- A toy robot's hand: three curled fingers and a thumb. The same hand must fit left and right arms, 200,000 a year in all.
- It turns at the wrist by hand, without a stop, and stays where it is put.
- Datum: the forearm's flat end face and the wrist's axis.
- Forearm: its end wall is 1.4 mm thick with a 4.65 mm hole. It comes in two halves that close round the wrist.
- An O-ring of 4.5 mm bore and 1.5 mm cord sits against the wall's inner face and gives the friction.
- The forearm's end is about 23 mm tall.
- A child may pull with 90 N; the hand must not come off.
- Indoor use, frequent falls.

Since the forearm closes round the wrist, the hand can be one solid piece with a trapped peg and needs no screw. It is moulded in ABS and parted in its middle plane. That symmetry lets one mould serve both arms.

The peg is 4.4 mm thick and ends in an 8 mm flange. The flange stands 1.25 mm behind the wall and squeezes the ring's 1.5 mm cord. Under 90 N the peg sees 90 / 15.2 = 6 MPa, and the 1.2 mm flange about the same in shear.

A round palm, 20.6 mm across, covers the hole and looks right at any turn.

The three fingers are one block, each 4.5 mm wide, with 0.9 mm grooves between them on backs and tips, so they stay joined inside and don't snap off singly. A slide forms the grooves. Small creases mark the joints and knuckles.

The model, in CadQuery:

```python
"""Hand."""

import math
import cadquery as cq

PALM_R = 10.3
FINGER = [(-1, -8.8), (-9.5, -8.6, 1.5), (-16.6, -3.4, 0.8), (-14.5, -0.6, 0.8), (-8.4, -4.6, 2), (-1, -4.4)]
THUMB = [(-1, 4.7), (-8, 4.9, 2), (-12.6, 2.2, 0.8), (-14.4, 4.8, 0.8), (-8.6, 8.9, 1.5), (-1, 8.8)]
FINGER_JOINTS = [(-10.6, 3.5), (-4.5, 4.7), (-4.5, -4.6), (-11.3, -2.7)]  # creases on the inside of thumb and fingers
FINGER_W = 4.5
GROOVE_W = 0.9
GROOVE_END_Y = -2.2
RING_ROOM = 1.25
FOREARM_WALL = 1.4
WRIST_PEG_D = 4.4


def inset(points, by):
    """An outline of (u, v, corner radius) moved inward."""
    flat = [cq.Vector(*p[:2]) for p in points]
    hand = math.copysign(1, sum(a.cross(b).z for a, b in zip(flat, flat[1:] + flat[:1])))
    moved = []
    for k, p in enumerate(flat):
        a, b = (p - flat[k - 1]).normalized(), (flat[(k + 1) % len(flat)] - p).normalized()
        q = p + cq.Vector(0, 0, hand).cross(a + b) * (by / (1 + a.dot(b)))
        r = points[k][2] if len(points[k]) > 2 else 0
        moved.append((q.x, q.y, r and max(r - math.copysign(1, hand * a.cross(b).z) * by, 0.2)))
    return moved


def outline(points, x):
    """A closed wire through (y, z, corner radius) at x, starting from a sharp corner."""
    flat = [cq.Vector(*p[:2]) for p in points]
    wire = cq.Workplane("YZ", origin=(x, 0, 0)).moveTo(flat[0].x, flat[0].y)
    for k in range(1, len(flat)):
        p = flat[k]
        r = points[k][2] if len(points[k]) > 2 else 0
        if not r:
            wire = wire.lineTo(p.x, p.y)
            continue
        a, b = (flat[k - 1] - p).normalized(), (flat[(k + 1) % len(flat)] - p).normalized()
        half = a.getAngle(b) / 2
        start = p + a * (r / math.tan(half))
        middle = p + (a + b).normalized() * (r / math.sin(half) - r)
        end = p + b * (r / math.tan(half))
        wire = wire.lineTo(start.x, start.y).threePointArc((middle.x, middle.y), (end.x, end.y))
    return wire.close().val()


def prism(points, width, draft):
    """An outline at x = 0, drawn to the width and narrowing by the draft on the way."""
    end = inset(points, width * math.tan(math.radians(draft)))
    return cq.Workplane(obj=cq.Solid.makeLoft([outline(points, 0), outline(end, width)], True))


def finger_groove():
    """Between the fingers, on their backs and tips."""
    inner = inset([(2, FINGER[0][1]), *FINGER[1:3], (-12.4, 2.2), (2, 2.2)], 1.3)
    core = cq.Workplane("YZ").polyline([p[:2] for p in inner]).close().extrude(9, both=True)
    return (
        cq.Workplane("XY")
        .box(GROOVE_W, GROOVE_END_Y + 22, 13, centered=(True, False, False))
        .translate((0, -22, -12))
        .cut(core)
    )


flange = FOREARM_WALL + RING_ROOM
palm = [
    (0, -1.9),
    (PALM_R - 0.5, -1.6),
    (PALM_R, -1.2),
    (PALM_R, -0.25),
    (WRIST_PEG_D / 2, -0.05),
    (WRIST_PEG_D / 2, flange - 0.03),
    (4, flange + 0.03),
    (4, flange + 1.2),
    (0, flange + 1.35),
]
side_finger = [
    (FINGER[0][0], FINGER[0][1] + 0.9),
    (FINGER[1][0] + 0.3, FINGER[1][1] + 0.8, 1.5),
    (FINGER[2][0] + 1, FINGER[2][1] + 0.1, 0.8),
    (FINGER[3][0] + 0.9, FINGER[3][1] - 0.6, 0.8),
    (FINGER[4][0], FINGER[4][1] - 0.1, 2),
    (FINGER[5][0], FINGER[5][1] - 0.1),
]

hand = (
    prism(FINGER, FINGER_W / 2, 1.5)
    .union(prism(side_finger, 1.5 * FINGER_W, 1.5))
    .union(prism(THUMB, FINGER_W / 2, 5))
)

# knuckles
finger_knuckle = (
    cq.Workplane("YZ", origin=(FINGER_W / 2, 0, 0))
    .center(FINGER[1][0] + 0.8, FINGER[1][1] + 0.9)
    .circle(0.45)
    .extrude(8 - FINGER_W / 2)
)
thumb_knuckle = (THUMB[4][0] + 0.6, THUMB[4][1])
creases = (
    cq.Workplane("YZ", origin=(-1, 0, 0))
    .pushPoints([thumb_knuckle, *FINGER_JOINTS])
    .circle(0.45)
    .extrude(9)
)
hand = hand.cut(finger_knuckle).cut(creases).mirror("YZ", union=True)

for x in (-FINGER_W / 2, FINGER_W / 2):
    hand = hand.cut(finger_groove().translate((x, 0, 0)))

hand = hand.union(cq.Workplane("ZY").polyline(palm).close().revolve(360, (0, 0, 0), (0, 1, 0)))

result = hand
```
